This hub joins tyre, gear and bearings of a tug's drive wheel; 800 are needed a year. Along the axle, from the drive unit's middle, two 6004 bearings (42 mm outside, 12 mm wide) lie at 86 to 98 and 110 to 122 mm, a gear with a 56 mm bore and four M6 screws on a 72 mm circle at 82 to 98 mm, and a moulded-on polyurethane tyre, 130 mm outside and 8 mm thick, at 104 to 144 mm. The hub leaves a greased gear case through an 88 mm hole at 100 to 102.5 mm, and the axle's end screw reaches out to 134.4 mm; the wheel carries 240 N and up to 19 N·m at 100 rpm indoors.

Bearings, gear and tyre must run true to each other, so the hub is turned from a sawn C45 slug. A casting would need the same seats machined.

The gear centres on a 55.97 mm spigot and bolts against a shoulder. At 19 N·m each of its four screws sees 19 / (4 × 0.036) = 132 N, little for M6 threads 12 mm deep. The shoulder is 86 mm across and leaves a 1 mm gap in the case's hole, which holds the grease without a rubbing seal.

Both bearing seats are 41.99 mm, a light press, with a 37 mm land between them as a stop. The rim is 114 mm across, and two grooves, 6 mm wide and 2 mm deep, key the tyre sideways. The 14 mm land between them is drawn smooth; it must be knurled, so that the 19 N·m can't turn the tyre on the rim. A dish 22 mm deep in the outer face takes the axle's screw and saves weight.

CAD program (CadQuery, mm):

```python
"""Wheel hub."""

import math
import cadquery as cq

WHEEL_D, WHEEL_W, TRACK, TREAD = 130, 40, 248, 8
BOX_Y = 66
BOX_T = 8
GEAR_Y = 82
GEAR_W = 16
GEAR_BORE = 56
GEAR_PCD = 72
HUB_SHOULDER = 86
SPACER_L = 12
BEARING_W = 12
WHEEL_BEARINGS = [BOX_Y + BOX_T + SPACER_L + k * (SPACER_L + BEARING_W) for k in (0, 1)]
AXLE_END = WHEEL_BEARINGS[1] + BEARING_W
PITCH = {3: 0.5, 4: 0.7, 5: 0.8, 6: 1, 8: 1.25}
CORE = {3: 2.5, 4: 3.3, 5: 4.2, 6: 5, 8: 6.8}  # tap drills


def ring(pcd, count=4, start=45):
    return [(pcd / 2 * math.cos(a), pcd / 2 * math.sin(a)) for a in (math.radians(start + 360 * k / count) for k in range(count))]


def turned(points):
    """A turned piece, from (diameter, z)."""
    return cq.Workplane("XZ").polyline([(d / 2, z) for d, z in points]).close().revolve(360, (0, 0), (0, 1))


def tapped(m, depth):
    """A blind thread, drilled three pitches deeper, that ends in the drill's point."""
    core, end = CORE[m], depth + 3 * PITCH[m]
    point = core / 2 / math.tan(math.radians(59))
    return turned([(0, 0), (m, 0), (m, depth), (core, depth), (core, end), (0, end + point)])


def hollow_round(outside, inside):
    return turned([*outside, *inside[::-1]])


def groove(floor, d, z0, z1):
    return turned([(floor, z0), (d, z0), (d, z1), (floor, z1)])


RIM = (TRACK / 2 - WHEEL_W / 2, TRACK / 2 + WHEEL_W / 2)
HUB_D, HUB_Z, HUB_SEAT, HUB_DISH = WHEEL_D - 2 * TREAD, GEAR_Y + 1, 41.99, 98
HUB = [(GEAR_BORE - 2.03, HUB_Z), (GEAR_BORE - 0.03, HUB_Z + 1), (GEAR_BORE - 0.03, GEAR_Y + GEAR_W), (HUB_SHOULDER, GEAR_Y + GEAR_W), (HUB_SHOULDER, RIM[0]),
       (HUB_D, RIM[0]), (HUB_D, RIM[1])]
HUB_BORE = [(HUB_SEAT + 1, HUB_Z), (HUB_SEAT, HUB_Z + 0.5), (HUB_SEAT, WHEEL_BEARINGS[0] + BEARING_W), (37, WHEEL_BEARINGS[0] + BEARING_W),
            (37, WHEEL_BEARINGS[1] - 0.2), (HUB_SEAT, WHEEL_BEARINGS[1] - 0.2), (HUB_SEAT, AXLE_END - 0.5), (HUB_SEAT + 1, AXLE_END),
            (HUB_DISH - 8, AXLE_END), (HUB_DISH, AXLE_END + 4), (HUB_DISH, RIM[1] - 1), (HUB_DISH + 2, RIM[1])]
RIM_KEY_D, RIM_KEYS = HUB_D - 4, [(RIM[0] + 7, RIM[0] + 13), (RIM[1] - 13, RIM[1] - 7)]  # two grooves key the tyre sideways; the land between them is to be knurled, which is not drawn, so that the tyre can't turn on it

hub = hollow_round(HUB, HUB_BORE)
for key in RIM_KEYS:
    hub = hub.cut(groove(RIM_KEY_D, HUB_D, *key))
thread = tapped(6, 12)
for x, y in ring(GEAR_PCD):
    hub = hub.cut(thread.translate((x, y, GEAR_Y + GEAR_W)))

result = hub
```
